We need the upper plate of a six-arm drone's centre body. It ties six arm clamps together, 60° apart. Datum: craft centre, x along arm 1.

Per arm, measured along and across it:
- M4 threads in the clamp at 104 and 136 mm, 15 mm to each side.
- A 7 mm screw head standing 4 mm proud at 104 mm, on the arm's axis.
- Key access at 109 and 131 mm, 26.5 mm to the left looking outward.

M3 posts stand at (±39, ±137) and (±43, ±50). Keys must also reach screws below at x ±89 and ±114, y ±49 and ±81. Leads and hands need the middle open to 70 mm radius, except at the inner posts. The cover limits y to ±147 mm.

At full thrust each arm pushes inward with 1.9 kN. Every gram costs flight time. It sits in a sealed body. 1,500 a year.

The main loads lie in the plate's plane, so a flat sheet will do. Laser cutting makes outline and holes in one pass without a die. I choose 2 mm 7075-T6, anodised.

The narrowest section lies between two arms, from the scallop's floor at 112 mm to the opening's flat at 78 mm, less a 4.5 mm access hole. Six equal inward pushes put 1.9 kN through it: 1,900 / (29.5 × 2) = 32 MPa, and bending adds somewhat less. That leaves room for scallops between all six arms, which save mass.

The twelve-sided opening is 156 mm across flats. Four ears reach into it to carry the inner posts. The clamp screws get 4.3 mm holes. A 7.4 mm hole drops over each proud screw head and so pilots the plate as it goes on. The access holes are 4.5 mm, enough for a key but not for a screw head. Corners of the outline have 4 mm radii, and so do the eight where the ears meet the opening, as a shaken ear could crack from a sharp one. Each ear leans a little, so that it covers a corner of the opening. If it ran straight out from the centre, that corner would lie 0.6 mm from the ear's root, too near to round both.

The model, in CadQuery:

```python
"""Top plate."""

import math
import cadquery as cq

ARMS = 6
ARM_Z = 540                     # tube axes above the floor
ROOT_R = 98                     # inner end of the inner tube
NOTCH_L = 8
SHELL_WALL = 2.2
CLAMP_R = 120
CLAMP_H = 27
CLAMP_HOLE = 4.3
LOCK_X, LOCK_HEAD = ROOT_R + NOTCH_L - 2 - CLAMP_R, 7.4                 # the locating screw, whose head also pilots the top plate
CLAMP_SCREWS = [(x, y) for x in (-16, 16) for y in (-15, 15)]
PINCH = ((-11, 26.5), (11, 26.5))
TOP_T, BOTTOM_T = 2, 4
PLATE_R, PLATE_W, SCALLOP_W, SCALLOP_R = 143, 41, 30.5, 112     # the scallops' half width, and their floors
OPENING_R = 78
CANOPY_POSTS = [(x, y) for x in (-39, 39) for y in (-137, 137)]
DECK_POSTS, DECK_EAR = [(x, y) for x in (-43, 43) for y in (-50, 50)], 5.5  # the inner posts, and the radius of the ears that carry them
SKID_X, SKID_Z, SPLAY, LEG_Y = 295, 15, 20, 65
PAD_Z = ARM_Z - CLAMP_H - BOTTOM_T - SHELL_WALL         # the underside of the shell at the leg sockets
LEG_TOP = (PAD_Z - SKID_Z) / math.cos(math.radians(SPLAY))
LEG_X = SKID_X - LEG_TOP * math.sin(math.radians(SPLAY))
LEG_SCREWS = [(x, y) for x in (-27, -2) for y in (-16, 16)]
CLEAR = {3: 3.4, 4: 4.5}


def turned(x, y, degrees):
    c, s = math.cos(math.radians(degrees)), math.sin(math.radians(degrees))
    return x * c - y * s, x * s + y * c


def round_arms(points):
    """Points of one arm, repeated on all of them."""
    return [turned(x, y, 360 / ARMS * k) for k in range(ARMS) for x, y in points]


def leg_places():
    return [(s * (LEG_X + x), side * (LEG_Y + y)) for s in (1, -1) for side in (-1, 1) for x, y in LEG_SCREWS]


CLAMP_PLACES = round_arms([(CLAMP_R + x, y) for x, y in CLAMP_SCREWS])
LOCK_PLACES = round_arms([(CLAMP_R + LOCK_X, 0)])
KEY_PLACES = round_arms([(CLAMP_R + x, y) for x, y in PINCH])      # the top plate lets a key through to pinch and socket screws
POSTS = CANOPY_POSTS + DECK_POSTS

# scalloped between all arms
scallops = (
    cq.Workplane("XY")
    .polarArray(SCALLOP_R, 90, 360, ARMS)
    .rect(40, 2 * SCALLOP_W, centered=(False, True))
    .extrude(TOP_T)
)
opening = (
    cq.Workplane("XY")
    .transformed(rotate=(0, 0, 15))
    .polygon(12, 2 * OPENING_R / math.cos(math.pi / 12))
    .extrude(TOP_T)
)
plate = (
    cq.Workplane("XY")
    .polyline(round_arms([(PLATE_R, -PLATE_W), (PLATE_R, PLATE_W)]))
    .close()
    .extrude(TOP_T)
    .cut(scallops)
    .cut(opening)
)

for x, y in DECK_POSTS:      # ears that reach in to the deck's posts; each covers a corner of the opening, which leaves room to round its root
    dx, dy = 0.3 * x, 0.2 * y
    ear = (
        cq.Workplane("XY")
        .center(x + dx, y + dy)
        .slot2D(2 * math.hypot(dx, dy) + 2 * DECK_EAR, 2 * DECK_EAR, math.degrees(math.atan2(dy, dx)))
        .extrude(TOP_T)
    )
    plate = plate.union(ear)

plate = (
    plate.edges("|Z")
    .filter(lambda e: math.hypot(e.Center().x, e.Center().y) > OPENING_R)
    .fillet(4)      # all but the ears' round ends
)

result = (
    plate.faces(">Z")
    .workplane(origin=(0, 0, 0))
    .pushPoints(LOCK_PLACES)
    .hole(LOCK_HEAD)
    .pushPoints(CLAMP_PLACES)
    .hole(CLAMP_HOLE)
    .pushPoints(leg_places() + KEY_PLACES)
    .hole(CLEAR[4])
    .pushPoints(POSTS)
    .hole(CLEAR[3])
)
```
